- Body of a corded polisher, between gear head and rear handle; it holds the 230 V motor. Class II.
- Datum: motor axis, X rearward from the spindle.
- Front, X 45: bearing plate, 77 mm high, with a rim that enters 2.5 mm. Four 4.2 mm screws at Y ±24.5, Z 33.5 and Y ±29, Z −28.6, reaching X 59.
- Stator: 66 mm across, X 82 to 132; two 4.8 mm screws at Y ±27.5, reaching X 147.
- Commutator: 26 mm across, ends at X 172.5. Brush holders, 15 mm wide at X 166.5, seat at Y ±26; 2.9 mm screws at X 180.
- Rear bearing in a 26 mm rubber cup, X 181 to 189.
- Handle: starts at X 153, with hooks in 3 mm grooves at Y ±29; two 8 mm bosses cross at X 166, Z ±27.5. 150 N presses it down at X 290.
- Four leads to the stator's coils pass at Y ±21, Z ±17. Two name plates, 56 × 28 × 0.5 mm, are glued on the sides at X 114.
- Cooling air flows forward over commutator and stator.
- 60,000 a year.

Live parts and Class II call for an insulating body, so it is flame-retardant PA6-GF30, injection moulded along the motor's axis.

- **Tube.** The wall is 2.5 mm, or 1.9 mm under the name plates, and the bore narrows rearward by about 0.6°, so one core draws out of the front.
- **Stator.** Eight ribs centre the whole 50 mm stack, then step in by 3 mm to seat it. Air passes between them.
- **Open bridge.** Behind X 158.5 the tube gives way to two side arms that carry the brush holders and the bearing pocket. Above and below it is open, so air reaches the commutator.
- **Handle lugs.** Two 4 mm lugs take the handle's bosses. 150 N × 124 mm over their 55 mm spacing is 338 N each, or about 11 MPa under an 8 mm boss.
- **Front screws.** The same push gives 150 × 245 / 72 = 510 N, shared by the two upper screws.
- **Side slides** form the brush windows and lug holes.

The part in FreeCAD (millimetres):

```python
"""Motor housing."""

import math
import FreeCAD as App
import Part
from FreeCAD import Vector

WALL = 2.5
DRAFT = 0.7
X = Vector(1, 0, 0)
Y = Vector(0, 1, 0)
SIDES = (-1, 1)
REAR_BEARING = (8, 22, 7)
HOUSING_X = 45
FLANGE = (-38.5, 38.5, 38.5, (2.7, 3.8))
CASE_SCREWS = [(s * y, z) for s in SIDES for y, z in ((24.5, 33.5), (29, -28.6))]
LUG_D = 10.4
CASE_BOSS_D = 8.6
COLLAR_END, SEAM_X = 63, 153
TUBE = [(COLLAR_END, -38.3, 38.3, 37.5, 2.55), (SEAM_X, -37.4, 37.4, 36.6, 2.55)]
PLATE_X = 114
PLATE_SIZE = (56, 28, 3)
PLATE_Y = 36.4
PLATE_R = 85
NECK_X, NECK_STEP, NECK_END, NECK_D, HOOK_Y = 158.5, 181, 191, 31, 29
THROAT_D, BRIDGE_BORE, RAIL_Z = 42, 33, 10.2  # the open bridge round the commutator
LEAD_HOLE = (21, 17)
TIE_X, TIE_Z, TIE_T, TIE_D, SCREW_BOSS_D = 166, 27.5, 4, 13.4, 8  # the lugs that the handle is screwed through
STATOR_RIBS = [a + k for a in (27, 58, 122, 153) for k in (0, 180)]
STATOR_X = 82
STATOR_LENGTH = 50
STATOR_D = 66
STATOR_SCREW_Y = 27.5
COMMUTATOR_D = 26
CUP_D = 26
CUP_FLOOR = 1
BRUSH_X = 166.5
HOLDER_W = 15
HOLDER_Y = 26
HOLDER_SCREW_X = 180
HANDLE_SCREWS = [(TIE_X, TIE_Z), (TIE_X, -TIE_Z), (240.5, 22.5), (312, 5.5), (343, -32.5)]  # from the far side


def post(d, length, at, way, draft=DRAFT):
    """A round boss or core pin, d across at its start, that narrows by the draft."""
    return Part.makeCone(d / 2, d / 2 - length * math.tan(math.radians(draft)), length, Vector(*at), way)


def prism(points, way):
    """A straight-sided outline, extruded."""
    return Part.Face(Part.makePolygon(points + points[:1])).extrude(way)


def flared(start, across, way, width, height, length):
    """A square-cornered block that widens by the draft."""
    grow = 2 * length * math.tan(math.radians(DRAFT))
    up = way.cross(across)
    wires = []
    for at, w, h in ((start, width, height), (start + way * length, width + grow, height + grow)):
        corners = [at + across * (a * w / 2) + up * (b * h / 2) for a, b in ((-1, -1), (1, -1), (1, 1), (-1, 1))]
        wires.append(Part.makePolygon(corners + corners[:1]))
    return Part.makeLoft(wires, True, True)


def section(x, bottom, top, half, n):
    """An oval across X (n: 2 an ellipse, 5 nearly square; a pair for above and below)."""
    mid, tall, points = (bottom + top) / 2, (top - bottom) / 2, []
    steps = range(-8, 25)  # past both ends of the half, so that it crosses the middle squarely
    for k in steps:
        s, c = math.sin(k * math.pi / 16), math.cos(k * math.pi / 16)
        power = n[c < 0] if isinstance(n, tuple) else n
        r = (abs(s) ** power + abs(c) ** power) ** (-1 / power)
        points.append(Vector(x, -half * r * s, mid + tall * r * c))
    curve = Part.BSplineCurve()
    curve.interpolate(Points=points, Parameters=[float(k) for k in steps])
    curve.segment(0.0, 16.0)
    near = curve.toShape()
    return Part.Wire([near, near.mirror(Vector(0, 0, 0), Y)])


def skin(rows):
    """A smooth body through the rows."""
    return Part.makeLoft([section(*row) for row in rows], True)


def flange(x0, x1, inset0=0, inset1=0):
    """The outline that gear case, inner cover and motor housing share, with its two upper screw lugs."""
    bottom, top, half, n = FLANGE
    plate = skin([(x, bottom + inset, top - inset, half - inset, n) for x, inset in ((x0, inset0), (x1, inset1))])
    for y, z in CASE_SCREWS:
        if z > 0:
            plate = plate.fuse(
                Part.makeCone(LUG_D / 2 - inset1, LUG_D / 2 - inset0, x1 - x0, Vector(x1, y, z), X * -1)
            )
    return plate


def turned(profile):
    """A body of revolution about X from (radius, place along the axis)."""
    points = [Vector(h, r, 0) for r, h in profile]
    return Part.Face(Part.makePolygon(points + points[:1])).revolve(Vector(0, 0, 0), X, 360)


def bore_row(x, inset=0):
    """The motor housing's inside, which narrows toward the back."""
    (x0, _, top0, half0, n), (x1, _, top1, half1, _) = TUBE
    f = (x - x0) / (x1 - x0)
    top, half = top0 + f * (top1 - top0) - WALL - inset, half0 + f * (half1 - half0) - WALL - inset
    return x, -top, top, half, n


def plate_place(s):
    """The middle of a name plate's bed, which follows the housing's taper."""
    taper = (TUBE[0][3] - TUBE[1][3]) / (SEAM_X - COLLAR_END)
    along, out = Vector(1, -s * taper, 0), Vector(taper, s, 0)
    return App.Placement(Vector(PLATE_X, s * PLATE_Y, 0), App.Rotation(along, out.cross(along), out, "ZXY"))


def rounded_rect(length, width, r, z):
    x, y = length / 2 - r, width / 2 - r
    arcs = [
        Part.makeCircle(r, Vector(a * x, b * y, z), Vector(0, 0, 1), 90 * k, 90 * k + 90)
        for k, (a, b) in enumerate(((1, 1), (-1, 1), (-1, -1), (1, -1)))
    ]
    edges = []
    for arc, following in zip(arcs, arcs[1:] + arcs[:1]):
        edges += [arc, Part.makeLine(arc.Vertexes[-1].Point, following.Vertexes[0].Point)]
    return Part.Wire(edges)


def plate_recess(s):
    depth = 15
    grow = depth * math.tan(math.radians(5))
    length, width, r = PLATE_SIZE[0] + 0.4, PLATE_SIZE[1] + 0.4, PLATE_SIZE[2] + 0.2
    inner = rounded_rect(length, width, r, -2)
    outer = rounded_rect(length + 2 * grow, width + 2 * grow, r + grow, depth - 2)
    plate_bed = Part.makeCylinder(PLATE_R, 2 * PLATE_SIZE[0], Vector(PLATE_SIZE[0], 0, -PLATE_R), X * -1)
    recess = Part.makeLoft([inner, outer], True, True).cut(plate_bed)
    recess.Placement = plate_place(s)
    return recess


def housing_sides(s):
    """What a side slide forms: the plate's recess, the groove for the handle's hook, the brush holder's window and screw hole, and on the near side the lugs' holes."""
    cuts = [
        plate_recess(s),
        Part.makeBox(3, 50 - HOOK_Y, 60, Vector(SEAM_X, HOOK_Y if s > 0 else -50, -30)),
        flared(Vector(BRUSH_X, s * COMMUTATOR_D / 2, 0), X, Y * s, HOLDER_W - 0.2, HOLDER_W - 0.2, 35),
        post(2.45, 9, (HOLDER_SCREW_X, s * HOLDER_Y, 0), Y * -s, 0.5),
    ]
    if s < 0:
        for x, z in HANDLE_SCREWS[:2]:
            cuts.append(post(SCREW_BOSS_D + 0.3, 50, (x, 0, z), Y * -1, -DRAFT))
    return cuts


def tie_lug(z):
    """The near handle's screw boss passes through it, and the screw clamps it between the halves."""
    r, reach = TIE_D / 2, 2 * TIE_D
    drop = reach * math.tan(math.radians(0.55))
    wedge = prism(
        [
            Vector(NECK_X, 0, -50),
            Vector(NECK_X + reach, -drop, -50),
            Vector(NECK_X + reach, drop - TIE_T, -50),
            Vector(NECK_X, -TIE_T, -50),
        ],
        Vector(0, 0, 100),
    )
    top, bottom = Vector(TIE_X, 0, z + r - 0.1), Vector(TIE_X, 0, z - r + 0.1)
    outline = Part.Wire([
        Part.makePolygon([top, Vector(NECK_X, 0, z + r), Vector(NECK_X, 0, z - r), bottom]),
        Part.Arc(bottom, Vector(TIE_X + r - 0.2, 0, z), top).toShape(),
    ])
    return Part.Face(outline).extrude(Y * -TIE_T).common(wedge)


def housing_outside():
    ring, seat_end, boss_end = BRUSH_X + HOLDER_W / 2, BRUSH_X + HOLDER_W / 2 + WALL, HOLDER_SCREW_X + 3.3
    # the bridge's two arms, which seat the brush holders
    arms = prism(
        [
            Vector(x, -HOLDER_Y, z)
            for x, z in (
                (NECK_X, RAIL_Z + 0.2), (seat_end, RAIL_Z), (seat_end, 3.3), (boss_end, 3.2),
                (boss_end, -3.2), (seat_end, -3.3), (seat_end, -RAIL_Z), (NECK_X, -RAIL_Z - 0.2),
            )
        ],
        Y * (2 * HOLDER_Y),
    )
    body = (
        flange(HOUSING_X, COLLAR_END, 0, 0.3)
        .fuse(skin([(COLLAR_END - 1, *TUBE[0][1:]), TUBE[1]]))
        .fuse(skin([bore_row(SEAM_X, 0.15), bore_row(NECK_X, 0.25)]))
        .fuse(turned([
            (0, NECK_X), (BRIDGE_BORE / 2 + WALL + 0.2, NECK_X), (BRIDGE_BORE / 2 + WALL, ring + 3),
            (NECK_D / 2 + 0.1, NECK_STEP), (NECK_D / 2, NECK_END), (0, NECK_END),
        ]))
        .fuse(arms)
    )
    for s in SIDES:
        body = body.fuse(tie_lug(s * TIE_Z))
    for s in SIDES:
        body = body.cut(housing_sides(s))
    return body


def housing_room():
    seat, floor, cup_end, ring = STATOR_X + STATOR_LENGTH, NECK_X - WALL, NECK_STEP + REAR_BEARING[2] + CUP_FLOOR, BRUSH_X + HOLDER_W / 2
    guide, shoulder = STATOR_D / 2 + 0.02, STATOR_D / 2 - 3

    # opens the bridge above and below, so that the fan draws its air over the commutator
    rails = prism(
        [
            Vector(x, -THROAT_D, z)
            for x, z in ((floor, RAIL_Z - 0.3), (ring, RAIL_Z - 0.1), (ring, 0.1 - RAIL_Z), (floor, 0.3 - RAIL_Z))
        ],
        Y * (2 * THROAT_D),
    )
    angles = [math.radians(22.5 + 45 * k) for k in range(8)]
    octagons = []
    for x in (floor, ring):
        corner = (THROAT_D / 2 - (x - floor) * math.tan(math.radians(1))) / math.cos(math.pi / 8)
        points = [Vector(x, corner * math.cos(a), corner * math.sin(a)) for a in angles]
        octagons.append(Part.makePolygon(points + points[:1]))
    throat = Part.makeLoft(octagons, True, True).cut(rails)

    room = skin(
        [(HOUSING_X - 1, -35.5, 35.5, 34.8, (2.5, 3.6)), (COLLAR_END - 3.5, -35.3, 35.3, 34.6, (2.5, 3.6))]
    ).fuse(skin([bore_row(HOUSING_X - 1), bore_row(SEAM_X - WALL)]))
    for y, z in CASE_SCREWS:
        boss = post(CASE_BOSS_D, SEAM_X - HOUSING_X, (HOUSING_X - 1, y, z), X, -0.5)
        # the seam lies in the wall
        room = room.cut(boss.rotated(Vector(0, y, z), X, 0 if z > 0 else 180))
    room = room.fuse(
        skin([(SEAM_X - 4, -32.4, 32.4, HOOK_Y - WALL + 0.1, 3.2), (floor, -32.3, 32.3, HOOK_Y - WALL, 3.2)])
    )

    # they centre the whole stack, and then step in to seat it
    for rows in (
        ((STATOR_X - 6, guide + 1.5, 0.55), (STATOR_X, guide, 0.6), (seat, guide, 1.05)),
        ((seat, shoulder, 1.05), (floor, shoulder - 0.3, 1.3)),
    ):
        rib = Part.makeLoft(
            [
                Part.makePolygon(
                    [Vector(x, r, -w), Vector(x, 40, -w), Vector(x, 40, w), Vector(x, r, w), Vector(x, r, -w)]
                )
                for x, r, w in rows
            ],
            True,
            True,
        )
        for angle in STATOR_RIBS:
            room = room.cut(rib.rotated(Vector(0, 0, 0), X, angle))

    for s in SIDES:
        web = flared(Vector(seat, s * (STATOR_SCREW_Y + 6), 0), Y, X, 6, 3, floor - seat)
        boss = post(9.6, floor - seat, (seat, s * STATOR_SCREW_Y, 0), X, -DRAFT)
        # the seam lies in the web
        room = (
            room.cut(boss.rotated(Vector(0, s * STATOR_SCREW_Y, 0), X, -90 * s))
            .cut(web)
            .fuse(post(4, 18, (seat, s * STATOR_SCREW_Y, 0), X, 0.5))
        )
    for y, z in CASE_SCREWS:
        room = room.fuse(post(3.5, 16.5, (HOUSING_X - 1, y, z), X, 0.5))
    room = room.fuse(turned([
        (0, floor), (BRIDGE_BORE / 2 + 0.2, floor), (BRIDGE_BORE / 2, ring + 1.5),
        (CUP_D / 2 + 0.2, NECK_STEP - 1.5), (CUP_D / 2 + 0.05, NECK_STEP), (CUP_D / 2 - 0.05, cup_end), (0, cup_end),
    ])).fuse(throat)
    for s in SIDES:
        for t in SIDES:
            room = room.fuse(post(5, WALL, (floor, s * LEAD_HOLE[0], t * LEAD_HOLE[1]), X, 1))
    return room


housing = housing_outside().cut(housing_room()).removeSplitter()

result = housing
Part.show(result)
```
